Hirers change the dust bag of a cleaning robot themselves, so its chamber needs a lid that comes off by hand.

- Mouth: a D of 120 mm outer radius, cut flat 6 mm ahead of the circle's centre, with its two corners rounded to 20 mm outside and a 2.5 mm wall. Its top edge is the datum.
- A foam ring 3 mm thick, bonded to this part, seals against the mouth's inner wall about 7 mm below the edge, pressed to 2 mm.
- Suction of 0.1 bar acts below it whenever the robot runs.
- Cables hang above: stay within 12 mm over the edge.
- Dust, and frequent handling without tools.
- 2,000 a year.

Suction holds the cover shut: 0.1 bar over about 196 cm² presses it down with nearly 200 N. So it needs no latch, only a rim to carry that force and a seal to hold it while the motor is off.

The part is an ABS dish, injection moulded with walls of 2 mm. It reaches 12 mm into the mouth and stands 2 mm clear of the inner wall at the foam, which presses the ring by a third. A rim 2 mm thick overhangs the mouth by 2 mm all round and rests on its edge.

For the hand there is an upright rib, 90 mm long, moulded into the dish. It starts at the dish's floor, so fingers get hold of nearly 20 mm, although it rises only 9.5 mm over the edge and stays below the cables. The sides open upward by one degree, for the mould and to lead the dish in. How far the flat floor sags under suction is to be tested.

The model, in CadQuery:

```python
"""Chamber cover. A dish that is pushed into the mouth; the rim's underside lies on z = 0."""

import math
import cadquery as cq

NOSE_Y = -52  # centre of the round front
THIN = 2.5
CHAMBER_REAR = -46
NECK_R = 120
GASKET_GAP = 2


def tan(angle):
    return math.tan(math.radians(angle))


def neck_plan(inset, z=0):
    """A round front with a straight rear; the rear corners keep their centres at every inset."""
    front_r = NECK_R - inset
    corner_r = 20 - inset
    corner_y = CHAMBER_REAR - 12 - 20
    reach = NECK_R - 20  # from the front's centre to a corner's centre
    corner_x = math.sqrt(reach**2 - (corner_y - NOSE_Y) ** 2)
    end = math.atan2(corner_y - NOSE_Y, corner_x)  # where corner and front meet
    middle = (math.pi / 2 + end) / 2

    rear_y = corner_y + corner_r
    mid_x = corner_x + corner_r * math.cos(middle)
    mid_y = corner_y + corner_r * math.sin(middle)
    end_x = front_r * math.cos(end)
    end_y = NOSE_Y + front_r * math.sin(end)
    return (
        cq.Workplane("XY", origin=(0, 0, z))
        .moveTo(corner_x, rear_y)
        .threePointArc((mid_x, mid_y), (end_x, end_y))
        .threePointArc((0, NOSE_Y - front_r), (-end_x, end_y))
        .threePointArc((-mid_x, mid_y), (-corner_x, rear_y))
        .close()
    )


SEAL_Z = -7  # under the mouth


def cover_dish(inset):
    sections = [
        neck_plan(THIN + GASKET_GAP + inset - (z - SEAL_Z) * tan(1), z).val()
        for z in (inset - 12, 2 + inset / 2)
    ]
    return cq.Workplane(obj=cq.Solid.makeLoft(sections, True))


def tapered(origin, width, depth, radius, length, angle):
    """A rounded block that narrows by angle from the origin up."""
    less = 2 * length * tan(angle)
    bottom = cq.Sketch().rect(width, depth).vertices().fillet(radius)
    top = (
        cq.Sketch()
        .rect(width - less, depth - less)
        .vertices()
        .fillet(max(radius - less / 2, 0.3))
    )
    return (
        cq.Workplane("XY", origin=origin)
        .placeSketch(bottom, top.moved(cq.Location(cq.Vector(0, 0, length))))
        .loft(ruled=True)
    )


grip = tapered((0, NOSE_Y - 58, -10.5), 90, 2.2, 0.8, 20, 1)

result = (
    cover_dish(0)
    .union(neck_plan(-2).extrude(2))
    .cut(cover_dish(2))
    .union(grip)
)
```
